Shaft of a 200 W servo motor, 6,000 rpm at most; 100,000 a year. Sizes in mm, z running back from the mounting flange's face.

- Output end: plain, 14 h6, ending at z -30.
- From the output end come a ball bearing (bore 15, z 0.3 to 11.3) and a collar (bore 14.97, z -2 to 0.3), both pressed on.
- From the back come two press-fitted plates (bore 16, 3 thick) with the rotor sheets between them, z 16.1 to 32.9. The sheets have a 16.08 bore and a tab 3.94 wide that reaches in to 6.9 from the axis.
- Rear bearing: bore 10, z 41 to 49, pressed on.
- Housing bore of 10 at z 51.2 to 52.7.
- Sensor hub: bore 6, on a shoulder at z 53.6 over shims of 0.1 to 0.9. Its M2.5 set screw lies 2.1 from its foot. A board lies at z 62.1.
- Loads: 245 N radial at z -25, 74 N thrust, 2.23 N m.

Parts arrive from both ends, so the diameters fall both ways from one 19.2 mm collar behind the front bearing. Each part then reaches its seat over smaller or equal diameters.

I turn it from C45 bar and mill keyway and flat. All seats are ground between centre holes in both ends, which keeps them true to each other. Bearing seats are 0.01 mm over their bores, and the plates' seat 0.04 mm.

A grinding wheel can't leave a square corner where a seat meets its shoulder. Its corner radius, some 0.2 mm, would keep the first plate and the hub's shims off their shoulders, as their bores have no chamfer. So the seats have a relief at each of the four shoulders (z 11.3, 13.1, 41 and 53.6), 0.6 mm wide and 0.2 mm deep. The first plate still grips over 2.4 of its 3 mm.

The pull bends the shaft most under the front bearing: 245 N x 30.8 mm on a 15 mm section gives 23 N/mm², so plain C45 is enough. In the relief behind that bearing, 14.6 mm across, the same moment would give 25 N/mm². Its corners may treble that to 75, and C45 stands some 250 in rotating bending. A 1.5 mm radius blends the 14 mm end into the 15 mm seat.

The keyway is 4 mm wide with its floor 6.8 mm from the axis. It runs out at the back of the 16 mm seat, so the sheets slide on.

The hub's stub is 5.992 mm and ends at z 60, 2.1 mm short of the board. Its flat is 4.4 mm long: the shims move a 2.5 mm screw by 0.8 mm, and at 3.6 mm a sliver 0.2 mm wide would stand between the flat and the stub's relief.

The part in build123d (millimetres):

```python
"""Shaft."""

from math import radians, sqrt, tan
from build123d import *

LEAD_IN = 0.3
DRILL_POINT = 140
FRONT_BEARING = (15, 35, 11)
FRONT_BEARING_Z = 0.3
FRONT_BEARING_END = FRONT_BEARING_Z + FRONT_BEARING[2]
SHEETS = 48
SHEET_T = 0.35
STACK_Z = 16.1
STACK_L = SHEETS * SHEET_T
STACK_END = STACK_Z + STACK_L
SHAFT_D, SHAFT_TIP, SHAFT_STEP, ROOT_R = 13.995, -30, -2, 1.5  # shaft end 14 h6
CENTRE_D, CENTRE_PILOT, CENTRE_DEPTH = 2.65, 1.25, 2.8  # centre hole DIN 332 A 1.25
BEARING_GRIP, PRESS_GRIP = 0.01, 0.04  # interference on the diameter
ABUTMENT_D, CORE_SEAT_D, REAR_ABUTMENT_D, NECK_D = 19.2, 16, 13, 9
STUB_D, STUB_PLAY, STUB_FLAT, STUB_Z, SHAFT_END = 6, 0.008, 2.6, 53.6, 60
KEY_W, KEY_FLOOR = 4, 6.8
BALANCE_T = 3
REAR_BEARING = (10, 26, 8)
REAR_BEARING_Z = 41
SPACER_Z = REAR_BEARING_Z + REAR_BEARING[2]
SHIM_T = 0.5
HUB_Z = STUB_Z + SHIM_T
SET_SCREW_Z = HUB_Z + 2.1


def level(y, x=0, z=0):
    """The level plane at height y; its own y points to the output end, towards -z."""
    return Plane(origin=(x, y, z), x_dir=(1, 0, 0), z_dir=(0, 1, 0))


def half_section(*points):
    """A sketch of (radius, z) corners, to be revolved about z."""
    with BuildSketch(Plane.XZ) as section:
        Polygon(*points, align=None)
    return section.sketch


def drill_tip(d):
    return d / 2 / tan(radians(DRILL_POINT / 2))


def inside(outline):
    """The section between an outline and the axis."""
    return half_section((0, outline[0][1]), *outline, (0, outline[-1][1]))


ROOT_RISE = (FRONT_BEARING[0] + BEARING_GRIP - SHAFT_D) / 2
ROOT_Z = SHAFT_STEP - sqrt(ROOT_RISE * (2 * ROOT_R - ROOT_RISE))  # where the blend to the bearing seat leaves the shaft end
SHAFT_STEPS = [  # diameter, from, to
    (SHAFT_D, SHAFT_TIP, ROOT_Z),
    (FRONT_BEARING[0] + BEARING_GRIP, SHAFT_STEP, FRONT_BEARING_END),
    (ABUTMENT_D, FRONT_BEARING_END, STACK_Z - BALANCE_T),
    (CORE_SEAT_D + PRESS_GRIP, STACK_Z - BALANCE_T, STACK_END + BALANCE_T + 0.5),
    (REAR_ABUTMENT_D, STACK_END + BALANCE_T + 0.5, REAR_BEARING_Z),
    (REAR_BEARING[0] + BEARING_GRIP, REAR_BEARING_Z, SPACER_Z + 0.5),
    (NECK_D, SPACER_Z + 0.5, STUB_Z),
    (STUB_D - STUB_PLAY, STUB_Z, SHAFT_END),
]
TIP_CHAMFER, FLAT_L = 0.6, 4.4  # the flat takes the hub's set screw with any shim, and runs into the stub's relief
RELIEF_W, RELIEF_DEPTH = 0.6, 0.2  # where a ground seat meets its shoulder, for the wheel's corner radius


def shaft_outline(steps=SHAFT_STEPS):
    """(radius, z) from the tip to the stub; each step has a lead-in at the end from which its part comes, and the four seats that end at a shoulder have a relief there."""
    points = []
    for d, start, end in steps:
        r, edge = d / 2, TIP_CHAMFER if start == SHAFT_TIP else LEAD_IN
        if start == SHAFT_STEP:
            points += [(r, start), (r, end - RELIEF_W), (r - RELIEF_DEPTH, end - RELIEF_W), (r - RELIEF_DEPTH, end)]
        elif start <= FRONT_BEARING_END:
            points += [(r - edge, start), (r, start + edge), (r, end)]
        else:
            if start in (STACK_Z - BALANCE_T, REAR_BEARING_Z, STUB_Z):
                points += [(r - RELIEF_DEPTH, start), (r - RELIEF_DEPTH, start + RELIEF_W)]
                start += RELIEF_W
            points += [(r, start), (r, end - edge), (r - edge, end)]
    return points


cone = (CENTRE_D - CENTRE_PILOT) / 2 / tan(radians(30))
centre = [(0, 0), (CENTRE_D / 2, 0), (CENTRE_PILOT / 2, cone), (CENTRE_PILOT / 2, CENTRE_DEPTH), (0, CENTRE_DEPTH + drill_tip(CENTRE_PILOT))]
with BuildPart() as shaft:
    revolve(inside(shaft_outline()), Axis.Z)
    with BuildSketch(Plane.XZ):
        with BuildLine():
            blend = RadiusArc((SHAFT_D / 2, ROOT_Z), (SHAFT_D / 2 + ROOT_RISE, SHAFT_STEP), ROOT_R)
            Line(blend @ 1, blend @ 0)
        make_face()
    revolve(axis=Axis.Z, mode=Mode.SUBTRACT)
    for end, way in ((SHAFT_TIP, 1), (SHAFT_END, -1)):
        revolve(half_section(*[(r, end + way * z) for r, z in centre]), Axis.Z, mode=Mode.SUBTRACT)
    # Keyway for the laminations' tabs, and the flat for the encoder hub's set screw
    with BuildSketch(level(KEY_FLOOR, z=(STACK_Z + REAR_BEARING_Z) / 2)):
        SlotCenterToCenter(REAR_BEARING_Z - STACK_Z, KEY_W, rotation=90)
    extrude(amount=3, mode=Mode.SUBTRACT)
    with BuildSketch(level(STUB_FLAT, z=SET_SCREW_Z)):
        Rectangle(STUB_D, FLAT_L)
    extrude(amount=1, mode=Mode.SUBTRACT)

result = shaft.part
```
